The battery sockets of a camera aircraft stand on its top plate, and this piece goes between them. Datum: hub centre, x toward the tail, z = 0 on the plate.
- Two sockets, 20 mm long, 21 mm wide and 10 mm high, mirrored about y = 0. The back of each plus pin is at (66, ±8.5), and each socket is turned 15° outward. It reaches from 5 mm inside to 16 mm outside its plus pin's line.
- Behind each plus pin, in line, a fuse 14 mm long and 7.5 mm wide.
- The plate has a window from x = 75 to x = 91, 20 mm wide about y = 0, partly under the piece.
- 4 mm wires leave the sockets' backs at mid-height and pass over bolt heads 3 mm high at (53.4, ±13.5). They must not rub.
- 80 A fuses and live pins: the piece must insulate.
- Plugs are pulled by hand, say 50 N.
- 30 a year.

Standing on the plate itself, the sockets would hold their wires' undersides 3 mm up, just on the bolt heads. A 4 mm bed lifts them to 7 mm and leaves 4 mm of air.

It is polycarbonate, which insulates and doesn't crack when a plug is tugged sideways. One flat piece routed from sheet carries both sockets and both fuses, so their splay is set by its edges.

The outline follows the outer sides of the sockets, steps in behind them to the width of the fuses and ends with these at x = 51.5. That step keeps it clear of the two bolt heads. Corners have a 2 mm radius.

Its underside is about 1,190 mm², of which some 1,070 mm² lie on the plate and the rest over the window. The harder-worked bond is a socket's: its inner front corner overhangs the bed, a 2.5 mm chamfer lifts its outer edge off it, and about 310 mm² rest on it. There a 50 N pull puts only about 0.16 MPa of shear and, as it acts 5 mm up, about 0.3 MPa of lift at the socket's back edge. The bed needs no screw holes.

The part in CadQuery (millimetres):

```python
"""Socket bed. Insulates the packs' sockets and fuses from the top plate, and lifts their wires over the bolts' heads"""

import math
import cadquery as cq

XT90, XT90_PINS = (20, 21, 10, 10, 14), 11  # Amass XT90-S, minus on the chamfered side
SOCKET_AT, SOCKET_SPLAY, BED_T = (66, 8.5), 15, 4  # the back of a socket's plus pin; splayed, so that a finger goes between the plugs
FUSE = (14, 7.5, XT90[2])  # 12.5 x 10 x 6.7, on edge in a sleeve


def polar(r, angle, across=0):
    c, s = math.cos(math.radians(angle)), math.sin(math.radians(angle))
    return (r * c - across * s, r * s + across * c)


outer, fused = (XT90_PINS + XT90[1]) / 2, FUSE[1] / 2
corners = [polar(along, SOCKET_SPLAY, across) for along, across in ((XT90[0], outer), (0, outer), (0, fused), (-FUSE[0], fused))]
side = [(SOCKET_AT[0] + x, SOCKET_AT[1] + y) for x, y in corners]

result = (
    cq.Workplane("XY")
    .polyline(side + [(x, -y) for x, y in side[::-1]])
    .close()
    .extrude(BED_T)
    .edges("|Z")
    .fillet(2)
)
```
